A rectangular guide tube, 50 mm wide and 60 mm high with 6 mm corner radii, stands lengthwise on top of a beam. A fork slides in it and holds the idler of a rubber track. When the machine scrubs round a corner, the track can push the idler sideways with about 850 N. That force acts 36 mm above the beam's top and 141 mm in front of the tube's front end, so it tries to tip the tube over.

I want side supports at two stations, 50 and 178 mm from the rear end of the 206 mm long tube, on both sides. The beam's top is flat for 34 mm beside the tube and then bends down. The top run of the track passes well above the tube. Four supports for each track make 1,600 a year, out in the mud.

By itself the tube stands on a foot less than 50 mm wide. The sideways push, with its lever ahead of the tube, puts about 850 × 297 / 128 = 1,970 N on the front station. Acting at the tube's middle, 30 mm up, that is a tipping moment of 59 N m. The push itself acts 6 mm higher and twists the tube by another 5 N m, which makes 64 N m. A triangular plate on each side widens the stance to 110 mm, so the outer edges see only about 580 N.

Each plate is 30 mm long at the foot, which leaves 4 mm of flat beam for the weld round its end. It is 42 mm high and so meets the tube on its flat side, below the upper corner radius. The tips are 5 mm and 6 mm wide instead of sharp, because a point would burn away in welding, and their outer corners are rounded by 2 mm. I cut it by laser from 5 mm S235. It is symmetrical through its thickness, so one shape serves both sides.

The part in build123d (millimetres):

```python
"""Guide gusset, drawn lying flat: x runs out from the tube's side, y up from the beam's top."""

from build123d import *

PLATE = 5  # thickness
GUSSET_W = 30
GUSSET_H = 42


def outline(corners):
    """A flat outline through corners (x, y), or (x, y, radius) where it is rounded."""
    with BuildSketch() as sketch:
        Polygon(*[corner[:2] for corner in corners], align=None)
        for x, y, radius in [corner for corner in corners if len(corner) == 3]:
            fillet(sketch.vertices().sort_by_distance((x, y, 0))[0], radius)
    return sketch.sketch


with BuildPart() as gusset:
    with BuildSketch():
        add(outline([(0, 0), (GUSSET_W, 0), (GUSSET_W, 5, 2), (6, GUSSET_H, 2), (0, GUSSET_H)]))
    extrude(amount=PLATE)

result = gusset.part
```
